Inside a robot arm, a flat bundle of leads must be held still beside a turning joint, so that the twist stays in the free length beyond. The bundle is up to 37 mm wide and 8 mm thick and lies between two sponge pads, each 38 × 15 mm and 4 mm thick when free, to be squeezed to 2.5 mm, when they push back with about 40 N. The casting offers a flat seat of 70 × 16 mm with two M4 threads 56 mm apart, centred on the bundle; two places in each arm make 800 a year, in a closed, dry space.

The pads do the holding, so this part only has to set their squeeze and stay stiff. A strap bent to a hat does that with two screws. I cut it by laser from 1 mm DC01 and bend it four times; at 800 a year a stamping tool is not needed. Zinc plating keeps it from rusting.

The inside height is 13 mm: 8 for the leads and 2.5 for each pad. The feet land on the casting, so the squeeze does not depend on the fitter. The inside width of 40 mm takes the 38 mm pad with 1 mm to spare on each side.

The strap is 12 mm wide. With 40 N spread over its top, and the top's ends taken as free to turn, the bending stress is 40 × 41 / 8 / 2 = 103 MPa, below the yield of this soft steel. The 4.5 mm holes are 56 mm apart, and the feet run 5 mm beyond them, 66 mm in all, which fits the seat.

The model, in CadQuery:

```python
"""Harness clamp."""

import cadquery as cq

THREAD = {3: (0.5, 3.4, 6.2, 5.5, 2.5), 4: (0.7, 4.5, 8, 7, 3), 5: (0.8, 5.5, 9.5, 8.5, 4), 6: (1, 6.6, 11, 10, 5), 10: (1, 11, 17, 16, 8)}
CLAMP_SPAN, CLAMP_H, CLAMP_W, CLAMP_T, CLAMP_HOLES, CLAMP_END = 40, 13, 12, 1, 56, 5  # saddles that hold the harness
span = CLAMP_SPAN
high = CLAMP_H
holes = CLAMP_HOLES

side, top, end = span / 2 + CLAMP_T, high + CLAMP_T, holes / 2 + CLAMP_END
over = [(end, CLAMP_T), (side, CLAMP_T), (side, top)]
under = [(span / 2, high), (span / 2, 0), (end, 0)]
outline = over + [(-x, z) for x, z in over[::-1]] + [(-x, z) for x, z in under[::-1]] + under

strap = (
    cq.Workplane("XZ")
    .polyline(outline)
    .close()
    .extrude(CLAMP_W / 2, both=True)
    # inside of the bends, then outside
    .edges("|Y exc (>Z or <Z or >X or <X)")
    .fillet(CLAMP_T)
    .edges("(|Y and (>Z or <Z)) exc (>X or <X)")
    .fillet(2 * CLAMP_T)
)
screws = cq.Workplane("XY").rarray(holes, 1, 2, 1).circle(THREAD[4][1] / 2).extrude(CLAMP_T)

result = strap.cut(screws)
```
